The control panel of our induction heater sits back in a stainless frame. Along the top and bottom of the opening the frame still lacks its inner edge, the return that leads back to the panel. Please design that piece; one shape serves both places, so 400 a year.

Depths count from the frame's front face, heights from the cabinet's outer edge. The frame's lip is 1.52 mm stainless 304 and ends at height 10.96 mm. The finished frame is 14 mm high, and the opening is 292 mm wide between the side returns. The panel's clear film lies at a depth of 11.875 mm and must not be touched, but little dirt should get behind the frame.

The front is wiped with a wet cloth and meets flux fumes. A hand may press on the return's rear edge with 50 N over a width of 80 mm. The joint with the lip must not show.

A flat strip set on edge would put its joint right on the corner of the frame, where grinding would spoil the edge. I therefore turn the strip's front edge through 90°. The bend itself, 3.04 mm in outside radius, becomes the frame's rounded corner, and the weld lies beside it in the flat front face, where it can be ground flush.

The strip is laser-cut and bent from 1.52 mm stainless 304, the same sheet as the lip, so the faces line up and the brushed surface can run across the seam. The front leg ends with the bend, only 3.04 mm measured over the outside, and so short a leg would slip into the press brake's die. The strip is therefore cut with a front leg of 10 mm, bent, and then milled back to 3.04 mm before welding.

It reaches 11.4 mm back, which leaves 0.475 mm to the film: no contact, and only a narrow slot for dirt. At 291.7 mm long it stops 0.15 mm short of each corner, and the corner weld fills the rest.

With 50 N on the rear edge, the 80 mm beside the weld bend at 50 x 10.6 / (80 x 1.52² / 6) = 17 MPa, which is low for this steel.

CAD program (CadQuery, mm):

```python
"""Long reveal."""

import math

import cadquery as cq

T = 1.52  # all sheet, 16 gauge; bent at an inside radius of T
R = 2 * T  # outside radius of a bend
SEAM = 0.15  # each flange stops so far short of a mitre
CASE_W = 320
FRAME_W, RECESS = 14, 12
REVEAL_GAP = 0.6

length = CASE_W
height = RECESS - REVEAL_GAP
c = math.sqrt(0.5)

# The frame's return to the panel. No punch gets behind it, so it is a strip with a turned edge, welded on and ground flush
strip = (
    cq.Workplane(cq.Plane(origin=(0, 0, FRAME_W - R), xDir=(0, 0, 1), normal=(-1, 0, 0)))
    .moveTo(0, 0)
    .threePointArc((R * c, R - R * c), (R, R))
    .lineTo(R, height)
    .lineTo(R - T, height)
    .lineTo(R - T, R)
    .threePointArc(((R - T) * c, R - (R - T) * c), (0, T))
    .close()
    .extrude(length / 2 - (FRAME_W + SEAM), both=True)
)

result = strip
```
